The pillar of a small laboratory stand comes in two lengths, and this is the upper one. It screws onto the lower length, an 8 mm round. That has an M5 x 0.8 thread in its flat top, full for 9.5 mm in a hole 12 mm deep. Take that top face as zero.

A slider 23.5 mm tall, bored 8.15 mm, must pass the joint without catching. It must still sit wholly on the pillar with its underside at 30 mm, and it comes off over the top. A friction shoe presses on the pillar with about 15 N wherever the slider stops. The slider carries an electrode that pulls down with 3 N, 54 mm from the pillar's axis.

Expect splashes of water, ethanol and dilute acid, wiped off. We need 1,500 a year.

The slider sets the diameter: 8 mm, the same as the length below, so the shoe grips both alike. With its underside at 30 mm the slider's top is at 53.5 mm, so I make the rod 57 mm long.

It is turned from stainless 303, which cuts cleanly and takes wiped splashes. The lower end is an M5 stud 8 mm long, inside the 9.5 mm of full thread, so the shoulder seats before the stud runs out of thread. A relief 1.2 mm wide and 3.9 mm across lets the thread finish short of the shoulder.

That relief is the weakest section. The electrode bends it with 3 N x 54 mm = 162 N·mm, and 162 / 5.7 mm³ gives 28 MPa, which is low for this steel. A 0.4 mm chamfer at the top leads the slider on, and a 0.2 mm one at the shoulder eases it over the joint. There are no spanner flats; the rod is screwed in by hand.

The part in build123d (millimetres):

```python
"""Upper rod."""

from build123d import *

ROD_D = 8
ROD_JOINT = 209
ROD_TOP = 266
ROD_STUD = (5, 0.8, 8)


def stud(d, pitch, length):
    """The outline of a threaded end under z = 0, with its chamfer and relief."""
    root, relief = d / 2 - 0.7 * pitch, max(1.5 * pitch, 1.2)
    return [(root, -length), (d / 2, 0.7 * pitch - length), (d / 2, -relief), (root, -relief), (root, 0)]


def rod_outline(d, length, thread):
    return stud(*thread) + [(d / 2 - 0.2, 0), (d / 2, 0.2), (d / 2, length - 0.4), (d / 2 - 0.4, length)]


UPPER_ROD = rod_outline(ROD_D, ROD_TOP - ROD_JOINT, ROD_STUD)
outline = UPPER_ROD
bore = 0.0

with BuildPart() as body:
    with BuildSketch(Plane.XZ):
        Polygon((bore / 2, outline[0][1]), *outline, (bore / 2, outline[-1][1]), align=None)
    revolve(axis=Axis.Z)

result = body.part
```
